This hub carries the tyre of a hospital robot's drive wheel and takes its torque from the axle. Stations are measured outward from the axle's collar, in millimetres.

1. Axle: 20 diameter, ending at 32. Its 26 mm collar bears on the hub's inner face.
2. Key: 6 wide, from 3.5 to 28.5, standing 2.5 out of the shaft.
3. A 32 mm washer, 4 thick, with an M8 screw into the axle's end, clamps the hub against the collar. It must not touch the axle first.
4. Tyre: polyurethane, moulded round the hub, 170 outside and 40 wide from the collar's face, at least 6 thick. It must neither creep round nor roll off sideways when the robot turns on the spot.
5. Load: 22 N m peak, 1,030 N radial.
6. Quantity: 400 a year. Low weight is welcome.

A round part with a true bore suggests turning, from 6061-T6 bar. The mill then pockets both sides, and the keyway is broached.

The rim is 156 across, which leaves 7 mm of tyre. A groove 10 wide and 2 deep holds the tyre sideways. Twelve 6 mm pockets, 3 deep in the groove's floor, take the torque: 22 N m at 75 mm radius is about 295 N, over 12 × 6 × 3 = 216 mm², or 1.4 MPa. The rim is 7 thick, so 5 mm remain under the groove. The pockets lie over the middle of the 8 mm web, where at least 17 mm of metal remain under them, down to the web's holes.

The 40 mm boss is 33 long, 1 more than the axle, so the washer clamps the hub. Its outer face lies 7 in from the rim and takes the washer. The key presses with 2,200 N on 2.5 × 19 mm, 46 MPa, which the aluminium bears.

An 8 mm web joins boss and rim. Five 20 mm holes in it save about 34 g.

The model, in OpenSCAD:

```openscad
// Wheel hub. z points outward along the axle, from the middle of the hub's width: the collar's face is at z = -20.

$fn = 240;
eps = 0.01;

WHEEL_D = 170;
WHEEL_W = 40;
TREAD_T = 7;
HUB_D = WHEEL_D - 2 * TREAD_T;
HUB_RIM = 7;
HUB_WEB = 8;
HUB_BOSS = 40;
HUB_RECESS = 7;
HUB_HOLES = 5;
HUB_HOLE_D = 20;
HUB_HOLE_R = 46;
RIM_GROOVE_W = 10;
RIM_GROOVE_D = HUB_D - 4;
RIM_POCKETS = 12;
RIM_POCKET_D = 6;
RIM_POCKET_DEEP = 3;
BEARING_ID = 20;
WHEEL_KEY_W = 6;
HUB_KEYWAY = 2.8;
LEAD_IN = 0.5;

// Half section of the hub: x is the radius, y is the height along the axle.
module section() {
    rim_r = HUB_D / 2;
    web_r = rim_r - HUB_RIM;
    boss_r = HUB_BOSS / 2;
    bore_r = BEARING_ID / 2;
    groove_r = RIM_GROOVE_D / 2;
    face = WHEEL_W / 2;

    polygon([
        // collar's face and the inner side of the web
        [bore_r + LEAD_IN, -face],
        [boss_r, -face],
        [boss_r, -HUB_WEB / 2],
        [web_r, -HUB_WEB / 2],
        [web_r, -face],
        // rim and its groove
        [rim_r, -face],
        [rim_r, -RIM_GROOVE_W / 2],
        [groove_r, -RIM_GROOVE_W / 2],
        [groove_r, RIM_GROOVE_W / 2],
        [rim_r, RIM_GROOVE_W / 2],
        [rim_r, face],
        // outer side of the web and the recessed boss
        [web_r, face],
        [web_r, HUB_WEB / 2],
        [boss_r, HUB_WEB / 2],
        [boss_r, face - HUB_RECESS],
        // bore and its lead-in
        [bore_r, face - HUB_RECESS],
        [bore_r, -face + LEAD_IN]
    ]);
}

// The groove holds the tread against scrub, and the pockets in its floor take the torque.
module rim_pockets() {
    for (k = [0 : RIM_POCKETS - 1])
        rotate([0, 0, 360 * k / RIM_POCKETS])
            translate([RIM_GROOVE_D / 2 - RIM_POCKET_DEEP, 0, 0])
                rotate([0, 90, 0])
                    cylinder(d = RIM_POCKET_D, h = RIM_POCKET_DEEP + eps);
}

module web_holes() {
    for (k = [0 : HUB_HOLES - 1])
        rotate([0, 0, 360 * k / HUB_HOLES])
            translate([HUB_HOLE_R, 0, 0])
                cylinder(d = HUB_HOLE_D, h = HUB_WEB + 2 * eps, center = true);
}

module keyway() {
    translate([0, -WHEEL_KEY_W / 2, -WHEEL_W / 2 - eps])
        cube([BEARING_ID / 2 + HUB_KEYWAY, WHEEL_KEY_W, WHEEL_W + 2 * eps]);
}

module hub() {
    difference() {
        rotate_extrude() section();
        rim_pockets();
        web_holes();
        keyway();
    }
}

hub();
```
